This is the hub of a small drumming arm, which swings 24° on a 4 mm shaft. Datum: the shaft's axis at mid width; y toward the drum, z along the arm.

- The shaft turns with the hub, has a flat, and must come out for service.
- A 3 mm pin at y 13 takes a 3 mm thick link pulling 20 N; the pin's grip is 10 mm.
- A 6 × 8 mm rod, 8 mm along y, starts at z 8. An M3 × 14 bolt with lock nut crosses it at z 21. Blows reach 30 N at z 90.
- A 7 mm rubber sleeve, centred at z −10 at rest, stops the backswing.
- A double torsion spring has one coil each side, 6.6 mm bore, 13.4 mm apart. Its bridge pushes up at y 6.5, z −4.
- A 2 mm elastic cord ties on at y −7.5, z −1.
- The side walls stand 27 mm apart.
- 150 a year.

Six neighbours meet within a few centimetres, in slots and bores from several sides. Powder-printed PA12 gives that shape without tooling or supports and stands repeated blows; the bores that matter are reamed.

The body is 12 mm wide. A socket 18 mm deep holds the rod. The nut drops into a pocket through one wall, so the bolt clamps the rod against the other wall, which is 3 mm thick.

An insert in the socket's floor takes a set screw that bears on the shaft's flat. It is reached through the empty socket, and the rod then covers it.

The crank ends in a fork with a 3.5 mm slot for the link and 3.25 mm cheeks, 10 mm over both to suit the pin. Pips 6.2 mm across and 2 mm long carry the spring's first turns. The heel's face lies 3.5 mm behind the axis, flat against the rubber sleeve at rest. A lug with a 2.8 mm eye, open at the back for threading, takes the cord.

The model, in FreeCAD:

```python
"""Arm root."""

import math

import FreeCAD as App
import Part
from FreeCAD import Vector

M3_CLEAR = 3.4
INSERT_HOLE = 4
NUT_POCKET = 5.8
PIN_D = 3
FRAME_T = 3
PIVOT_OUT = 26
SOL_OUT = FRAME_T + 10
PLUNGER_D = 10
CRANK = PIVOT_OUT - SOL_OUT
CRANK_R = 4
ROOT_W, ROOT_D, ROOT_TOP, SOCKET_FLOOR, ROOT_BOLT, HUB_R, FORK_SLOT = 12, 14, 26, 8, 21, 5.5, 3.5
FORK_W, PIP_D, PIP_H, ROOT_INSERT = PLUNGER_D, 6.2, 2, 4  # the spring's coils sit on the pips
HEEL_L = 12
HEEL_T = 6.5
BUMPER_D = 7
EYE, EYE_D, EYE_LUG = (-7.5, -1), 2.8, (3.5, 8)
ROD_W, ROD_D, ROD_PLAY, ROD_SIDE_PLAY = 6, 8, 0.15, 0.5
SHAFT_D = 4
X, Y, Z = Vector(1, 0, 0), Vector(0, 1, 0), Vector(0, 0, 1)


def block(xs, ys, zs):
    """A box between two values on each axis."""
    return Part.makeBox(*(v[1] - v[0] for v in (xs, ys, zs)), Vector(xs[0], ys[0], zs[0]))


def boss(d, start, way, length):
    """A cylinder from a point along a direction."""
    return Part.makeCylinder(d / 2, length, Vector(*start), way)


def lead_in(d, mouth, way, size=0.3):
    """The chamfer at the mouth of a hole."""
    return Part.makeCone(d / 2 + size, d / 2, size, Vector(*mouth), way)


def both(v):
    return -v, v


def rod_socket(zs, bolts):
    """Each nut lies in a pocket through the near wall, and clamps the rod straight against the far one."""
    socket = block((-ROD_W / 2, ROD_W / 2 + ROD_SIDE_PLAY), both(ROD_D / 2 + ROD_PLAY), zs)
    return [socket] + [boss(M3_CLEAR, (0, 0, z), -X, ROOT_W / 2) for z in bolts]


def nut_pockets(bolts):
    r = NUT_POCKET / 2 / math.cos(math.pi / 6)
    pockets = []
    for z in bolts:
        corners = [Vector(0, r * math.cos(i * math.pi / 3), z + r * math.sin(i * math.pi / 3)) for i in range(6)]
        pockets.append(Part.Face(Part.makePolygon(corners + corners[:1])).extrude(X * (ROOT_W / 2)))
    return pockets


def profile(start, steps):
    """A closed face from (y, z) points: one point is a line to it, two are an arc through the first."""
    edges, at = [], Vector(-ROOT_W / 2, *start)
    for step in steps:
        points = [Vector(-ROOT_W / 2, *p) for p in step]
        curve = Part.Arc(at, *points) if len(points) == 2 else Part.LineSegment(at, points[0])
        edges.append(curve.toShape())
        at = points[-1]
    return Part.Face(Part.Wire(edges))


front, fork = -ROOT_D / 2, CRANK - CRANK_R - 1
heel_back = -BUMPER_D / 2
heel_front = heel_back - HEEL_T
lug_r = 2
lug_front = front - EYE_LUG[0]
lug_y = lug_front + lug_r  # centres of the lug's rounded corners
lug_low, lug_high = EYE[1] - EYE_LUG[1] / 2 + lug_r, EYE[1] + EYE_LUG[1] / 2 - lug_r


def under_lug(y):
    """The point of the lug's lower corner at a given y."""
    return y, lug_low - math.sqrt(lug_r**2 - (y - lug_y) ** 2)


side = profile(
    (front, ROOT_TOP),
    [
        [(-front, ROOT_TOP)],
        [(-front, CRANK_R)],
        [(CRANK, CRANK_R)],
        [(CRANK + CRANK_R, 0), (CRANK, -CRANK_R)],
        [(math.sqrt(HUB_R**2 - CRANK_R**2), -CRANK_R)],
        [(0, -HUB_R), (heel_back, -math.sqrt(HUB_R**2 - heel_back**2))],
        # heel, which comes back on the bumper
        [(heel_back, 1 - HEEL_L)],
        [(heel_back - 1, -HEEL_L)],
        [(heel_front, -HEEL_L)],
        [under_lug(heel_front)],
        [under_lug((heel_front + lug_front) / 2), (lug_front, lug_low)],
        [(lug_front, lug_high)],
        [(lug_y - lug_r * math.sqrt(0.5), lug_high + lug_r * math.sqrt(0.5)), (lug_y, lug_high + lug_r)],
        [(front, lug_high + lug_r)],
        [(front, ROOT_TOP)],
    ],
)
root = side.extrude(X * ROOT_W)

for xs in ((-ROOT_W / 2 - 1, -FORK_W / 2), both(FORK_SLOT / 2), (FORK_W / 2, ROOT_W / 2 + 1)):
    root = root.cut(block(xs, (fork, CRANK + CRANK_R + 1), both(CRANK_R + 1)))
root = root.makeChamfer(
    0.4,
    [e for e in root.Edges if isinstance(e.Curve, Part.Circle) and abs(abs(e.CenterOfMass.x) - FORK_SLOT / 2) < 0.01],
)

pips = boss(PIP_D, (-ROOT_W / 2 - PIP_H, 0, 0), X, ROOT_W + 2 * PIP_H)
pips = pips.makeChamfer(0.3, [e for e in pips.Edges if abs(e.CenterOfMass.x) > ROOT_W / 2 + PIP_H - 0.01])
root = root.fuse(pips).removeSplitter()

for tool in rod_socket((SOCKET_FLOOR, ROOT_TOP), [ROOT_BOLT]) + nut_pockets([ROOT_BOLT]):
    root = root.cut(tool)
mouth = [
    e
    for e in root.Edges
    if e.CenterOfMass.z > ROOT_TOP - 0.01
    and abs(e.CenterOfMass.x) < ROOT_W / 2 - 1
    and abs(e.CenterOfMass.y) < ROOT_D / 2 - 1
]
root = root.makeChamfer(0.5, mouth)

holes = [boss(d, (-ROOT_W, y, z), X, 2 * ROOT_W) for d, y, z in ((SHAFT_D, 0, 0), (PIN_D, CRANK, 0), (EYE_D, *EYE))]
holes.append(lead_in(SHAFT_D, (ROOT_W / 2 + PIP_H, 0, 0), -X))
for x in (FORK_W / 2, -FORK_SLOT / 2):
    holes.append(lead_in(PIN_D, (x, CRANK, 0), -X))
holes.append(boss(M3_CLEAR, (0, 0, 0), Z, SOCKET_FLOOR))  # set screw
holes.append(boss(INSERT_HOLE, (0, 0, SOCKET_FLOOR), -Z, ROOT_INSERT + 1))
holes.append(boss(EYE_D + 0.4, (0, EYE[0] + 0.6, EYE[1]), -Y, 4))  # a window for threading the cord
for tool in holes:
    root = root.cut(tool)

result = root.removeSplitter()
Part.show(result)
```
